Each of the three largest seams on a robot arm is held by ten countersunk M5 screws, set radially in a collar. I need a cover for them that keeps out grinding dust and splashes and comes off by hand for service, without tools.

The collar is nominally Ø146: at the shoulder it measures Ø145 on the arm's two housings and Ø145.7 on its foot. Its seat for the cover is Ø143 and runs 14 mm from the collar's end face, up to a shoulder. The countersinks are Ø11.8 on the seat, with their middles 7 mm from that face. Midway between two of them a key pin's slot, 5 mm wide, runs 10 mm in from the face and is open to the seat. At two of the seams a housing turns only 0.5 mm beyond the face, so the cover mustn't stand out there. It carries no load. It is seen, touched and now and then hit by weld spatter. Make it for 600 seams a year.

A closed ring that holds by its own stretch needs no fastener and rolls off by hand. Silicone stands heat and brief spatter better than common rubbers, and at this number a simple press mould pays.

The bore is 140.6 on a seat of 143, a stretch of 1.7 %. That is enough to grip, and little enough to roll the ring over the collar.

It is 14 wide, the full length of the seat. The countersinks reach from 1.1 to 12.9 mm, so a narrow strip seals on each side of them. The band covers the key pin's slot but can't close its mouth in the end face. Where a housing turns there, dust can reach the pin; 14 mm of gripped seat part the slot from the nearest countersinks. Stretching makes the ring slightly narrower, which keeps it clear of the turning housing.

The section is 3 mm thick. On its seat the band therefore stands about 2 mm proud of the housings' collars and 1.6 mm proud of the foot's, and a thumb can catch it. Both outer edges are bevelled by 0.5.

CAD program (build123d, mm):

```python
"""Band large."""

import math
from types import SimpleNamespace as Sizes
from build123d import *

BAND_SEAT, BAND_PROUD = 1.5, 0.3
LARGE = Sizes(name="large", d=146, bore=132, depth=15, band=14, stretch=2.4, screw=5, screw_l=16, rim=11, key_l=14)


def bevelled(corners):
    """Corners (u, v); a third number breaks that corner by so much."""
    points = []
    for k, corner in enumerate(corners):
        if len(corner) == 2:
            points.append(corner)
            continue
        for other in (corners[k - 1], corners[(k + 1) % len(corners)]):
            share = corner[2] / math.dist(corner[:2], other[:2])
            points.append((corner[0] + (other[0] - corner[0]) * share, corner[1] + (other[1] - corner[1]) * share))
    return points


def outline(corners, plane=Plane.XY, radius=0):
    with BuildSketch(plane) as sketch:
        with BuildLine():
            Polyline(*bevelled(corners), close=True)
        make_face()
        if radius:
            fillet(sketch.vertices(), radius)
    return sketch.sketch


def spin(corners, plane=Plane.XY, mode=Mode.ADD):
    """Revolves corners (r, z) about the plane's z."""
    section = outline(corners, Plane(plane.origin, x_dir=plane.x_dir, z_dir=-plane.y_dir))
    revolve(section, Axis(plane.origin, plane.z_dir), mode=mode)


def seat_d(collar):
    return collar.d - 2 * BAND_SEAT


def band_section(collar):
    """Its bore is drawn as moulded, about 2 % under its seat; z = 0 is the end at the collar's shoulder."""
    bore, r = (seat_d(collar) - collar.stretch) / 2, collar.d / 2 + BAND_PROUD
    return [(bore, 0), (r, 0, 0.5), (r, collar.band, 0.5), (bore, collar.band)]


section = band_section(LARGE)

with BuildPart() as part:
    spin(section)

result = part.part
```
